1,500 touch consoles a year, for laboratory heaters, need a frame that holds glass and display and closes the case. Positions are from the centre of its seam with the lower half, z toward the user, y up the screen.

- Lower half: outline 228 x 138 mm, R14; lip 225.1 x 135.1 mm outside, 2 mm high; screw seats at z -6, with 3.4 mm holes at (±88, -45) and (±87, 55).
- Glass: 212 x 123 x 2 mm, R6, on 1 mm foam tape. Behind it is a 0.3 mm touch film, its tail at x 60 on the lower edge.
- Display: frame 165 x 100 mm, 9.5 mm thick, centred at y 3; ears behind it have 3.2 mm holes at (±88, -27) and (±88, 33).
- A 1 mm foam seal between frame and film, squeezed about 30 %.
- Taps of 1 N; a 12 N pull when the console is undocked.
- Wiped with water and 70 % ethanol.

The shelf under the glass sets every height. Four posts for the display end 9.5 mm below it, so the display's face comes level with the shelf. The 1 mm tape less the 0.3 mm film then leaves 0.7 mm for the 1 mm seal, a squeeze of 30 %.

The shelf's opening, 166 x 101 mm, clears the display's frame by about 0.5 mm a side and still leaves at least 8 mm of land for the tape. A notch in its lower edge passes the film's tail. The glass has some 0.5 mm of room all round, and the rim stands 0.2 mm above it to guard its edge.

Four longer posts reach the lower half's seats. All eight take 2.9 mm thread-forming screws from behind, so the face has no screw heads to clean round. The skirt thins to 1.3 mm at its foot, where it passes over the lip with 0.15 mm a side.

Posts, shelf and recess all lie along one pull, so a mould without slides makes it, in PC-ABS V0. Its resistance to ethanol round the screws needs a test.

The model, in build123d:

```python
"""Bezel."""

from functools import cache
from math import radians, tan
from build123d import *

DRAFT = 0.6
PILOT = 2.3
BOSS_D = 6
PAD_W, PAD_D, PAD_R, BEZEL_H, BEZEL_TAPER, SEAM, LAND = 228, 138, 14, 9.5, 10, 0.4, 1.5
GLASS_W, GLASS_D, GLASS_R, GLASS_T, TAPE_T = 212, 123, 6, 2, 1
SCREEN_Y = 3
TAIL_X = 60
PANEL_W = 165
PANEL_D = 100
PANEL_T = 9.5
PANEL_SCREWS = [(x, SCREEN_Y + y) for x in (-88, 88) for y in (-30, 30)]
CASE_SCREWS, CASE_Z = [(s * x, y) for x, y in ((88, -45), (87, 55)) for s in (-1, 1)], -6
GLASS_Z = BEZEL_H - GLASS_T - 0.2
TAPE_Z = GLASS_Z - TAPE_T
PANEL_Z = TAPE_Z - PANEL_T
LOW = (Align.CENTER, Align.CENTER, Align.MIN)


def lean(length, angle=DRAFT):
    return length * tan(radians(angle))


def slab(w, d, r, start, end, taper=0, at=(0, 0), on=Plane.XY, mode=Mode.ADD):
    """A rounded pad or pocket from z = start to z = end, narrowing on its way."""
    with BuildSketch(on.offset(start)) as outline:
        with Locations(at):
            RectangleRounded(w, d, r)
    face = outline.sketch.face() if end > start else -outline.sketch.face()
    extrude(face, abs(end - start), taper=taper, mode=mode)


def pins(spots, d, root, tip, mode=Mode.ADD, draft=DRAFT):
    """Bosses or cored holes from z = root to z = tip, d across at the tip and drafted toward the root."""
    radii = (d / 2 + lean(abs(tip - root), draft), d / 2)
    with Locations(*[(x, y, min(root, tip)) for x, y in spots]):
        Cone(*(radii if tip > root else radii[::-1]), abs(tip - root), align=LOW, mode=mode)


def top_edges(part):
    return part.faces().sort_by(Axis.Z)[-1].outer_wire().edges()


@cache
def bezel_room():
    """The room under the bezel with its bosses."""
    with BuildPart() as room:
        slab(PAD_W - 2.6, PAD_D - 2.6, PAD_R - 1.3, 0, 2.2, 3)
        slab(PAD_W - 4.2, PAD_D - 4.2, PAD_R - 2.1, 0, BEZEL_H - 2.2, BEZEL_TAPER - 3)
        slab(GLASS_W + 4.4, GLASS_D + 4.4, GLASS_R + 2, BEZEL_H, TAPE_Z - 2.2, 2, mode=Mode.SUBTRACT)
        for spots, z in ((PANEL_SCREWS, PANEL_Z), (CASE_SCREWS, CASE_Z)):
            pins(spots, BOSS_D, TAPE_Z, z, Mode.SUBTRACT)
            pins(spots, PILOT, z, z + 8.5)
    return room.part


with BuildPart() as bezel:
    slab(PAD_W, PAD_D, PAD_R, SEAM, SEAM + LAND, 1)
    extrude(bezel.faces().sort_by(Axis.Z)[-1], BEZEL_H - SEAM - LAND, taper=BEZEL_TAPER)
    fillet(top_edges(bezel), 3)
    for spots, z in ((PANEL_SCREWS, PANEL_Z), (CASE_SCREWS, CASE_Z)):
        pins(spots, BOSS_D, TAPE_Z, z)
    add(bezel_room(), mode=Mode.SUBTRACT)
    for spots, z in ((PANEL_SCREWS, PANEL_Z), (CASE_SCREWS, CASE_Z)):
        pins(spots, PILOT, z, z + 8.5, Mode.SUBTRACT)
    slab(GLASS_W + 1.2, GLASS_D + 1.2, GLASS_R + 0.6, BEZEL_H, TAPE_Z, 2, mode=Mode.SUBTRACT)
    slab(PANEL_W + 1, PANEL_D + 1, 1, TAPE_Z, TAPE_Z - 2.2, 2, (0, SCREEN_Y), mode=Mode.SUBTRACT)
    slab(24, 6, 1, TAPE_Z, TAPE_Z - 2.2, 2, (TAIL_X, SCREEN_Y - PANEL_D / 2), mode=Mode.SUBTRACT)  # for the touch sensor's tail

result = bezel.part
```
